The nose of a quadcopter's lower plate, 2.5 mm thick laminate, splits if its bare edge hits something, and it needs a foot to land on. Take as datum the line between two M3 button-head screws, 24.5 mm apart, which come up through this part and the plate into metal posts. The plate's front edge lies 6.5 mm ahead of that line in the middle and curves back to about 5 at the sides, where the plate is 30.4 wide. The floor is 3 mm below the plate. The screw heads are 5.7 across and 1.65 high and mustn't touch the ground. A lightening window in the plate starts 2 mm behind the line and should stay open. Volume is 200 a year, and the part should be cheap to replace.

It has to take knocks and hide two screw heads within 3 mm, so I want tough nylon. At 200 a year a mould doesn't pay; the part is sintered in PA12 and dyed black.

The body fills the 3 mm down to the floor and is as wide as the plate. A lip 25 mm wide rises the plate's full 2.5 mm in front of its edge. It is about 1.2 thick in the middle and stands 0.2 clear, so it goes on without force and takes the first blow.

Under each screw head a 1.0 mm web is clamped to the plate. The pocket below the web is 2.0 deep, which sinks the 1.65 mm head by 0.35. Sintering holds such a depth only to about 0.3 either way, so at worst the head still lies 0.05 inside the sole. A 1.2 web would sink it by only 0.15, and a head could then stand 0.15 proud and touch the ground. The pockets open to the side and rear, so grit can fall out. Between the screws the rear edge steps forward to their line, which leaves the plate's window clear.

The part in CadQuery (millimetres):

```python
"""Bumper. z = 0 lies against the lower plate, and the sole is at +z; a lip covers the plate's front edge.
The line between the screws lies at y = -69.5, and the nose points to -y."""

import math
import cadquery as cq

QUARTERS = [(-1, -1), (1, -1), (1, 1), (-1, 1)]
SIDES = (-1, 1)
POST_X = 12.25
POST_FAR = 69.5
M3_CLEAR = 3.2
LOWER_T = 2.5
LOWER_Z = 3
BODY_HALF = 15.2
PLATE_FLANK = [(BODY_HALF, 41, 24), (20.6, 31, 12), (29.5, 22, 3.5), (19, 6, 14), (19, -6, 14), (27.5, -17, 6)]
LOWER_HALF = [(7, 76, 40), (BODY_HALF, 74.5, 3), *PLATE_FLANK, (26.5, -27, 5), (18, -27, 3), (12, -21, 6)]  # seen from the tail
DRAFT = 3
BUMPER_HALF = [(7, -77.4, 40), (BODY_HALF, -75.6, 4), (BODY_HALF, -65, 1.5), (8, -65, 1.5), (4, -69.5, 3)]
BUMPER_WEB, BUMPER_RECESS, LIP_W, LIP_PLAY = 1, 6.6, 25, 0.2  # the web is thin enough to keep the screw heads off the ground


def rounded(corners, z=0):
    """A closed outline through (x, y, radius) corners, at height z."""
    points = [cq.Vector(*c[:2]) for c in corners]
    outline = cq.Workplane("XY", origin=(0, 0, z))
    for i, (point, corner) in enumerate(zip(points, corners)):
        radius = corner[2]
        way_in = (point - points[i - 1]).normalized()
        way_out = (points[(i + 1) % len(points)] - point).normalized()
        half_turn = way_in.getAngle(way_out) / 2
        reach = radius * math.tan(half_turn)
        start = point - way_in * reach
        middle = point + (way_out - way_in).normalized() * (radius / math.cos(half_turn) - radius)
        end = point + way_out * reach
        outline = outline.lineTo(start.x, start.y) if i else outline.moveTo(start.x, start.y)
        outline = outline.threePointArc((middle.x, middle.y), (end.x, end.y))
    return outline.close()


def inset(corners, by):
    """The same corners with every edge moved inward."""
    points = [cq.Vector(*c[:2]) for c in corners]
    hand = math.copysign(1, sum(a.cross(b).z for a, b in zip(points, points[1:] + points[:1])))
    moved = []
    for before, point, after, corner in zip(points[-1:] + points, points, points[1:] + points[:1], corners):
        a, b = (cq.Vector(0, 0, hand).cross(way.normalized()) for way in (point - before, after - point))
        shifted = point + (a + b) * (by / (1 + a.dot(b)))
        moved.append((shifted.x, shifted.y, corner[2] - by * math.copysign(1, hand * a.cross(b).z)))
    return moved


def drafted(corners, z, height, angle):
    """A solid from the outline at z to the smaller one that it leans in to over height."""
    low = rounded(corners, z).val()
    high = rounded(inset(corners, height * math.tan(math.radians(angle))), z + height).val()
    return cq.Workplane(obj=cq.Solid.makeLoft([low, high], True))


def both_sides(half):
    return [*half, *[(-x, y, r) for x, y, r in reversed(half)]]


def posts(*ys):
    return [(side * POST_X, y) for y in ys for side in SIDES]


lower_corners = both_sides([(x, -y, r) for x, y, r in LOWER_HALF])
lip = (
    rounded(both_sides(BUMPER_HALF))
    .extrude(-LOWER_T)
    .cut(rounded(inset(lower_corners, -LIP_PLAY)).extrude(-LOWER_T))
    .intersect(cq.Workplane("XY").rect(LIP_W, 4 * POST_FAR).extrude(-LOWER_T))
)

part = drafted(both_sides(BUMPER_HALF), 0, LOWER_Z, DRAFT).union(lip)
for side in SIDES:
    recess = [(side * (POST_X + (sx + 0.5) * BUMPER_RECESS), -POST_FAR + (sy + 0.5) * BUMPER_RECESS, BUMPER_RECESS / 2) for sx, sy in QUARTERS]
    part = part.cut(drafted(recess, BUMPER_WEB, LOWER_Z, -DRAFT))  # room for the screw heads
part = part.cut(cq.Workplane("XY").pushPoints(posts(-POST_FAR)).circle(M3_CLEAR / 2).extrude(LOWER_Z))

result = part
```
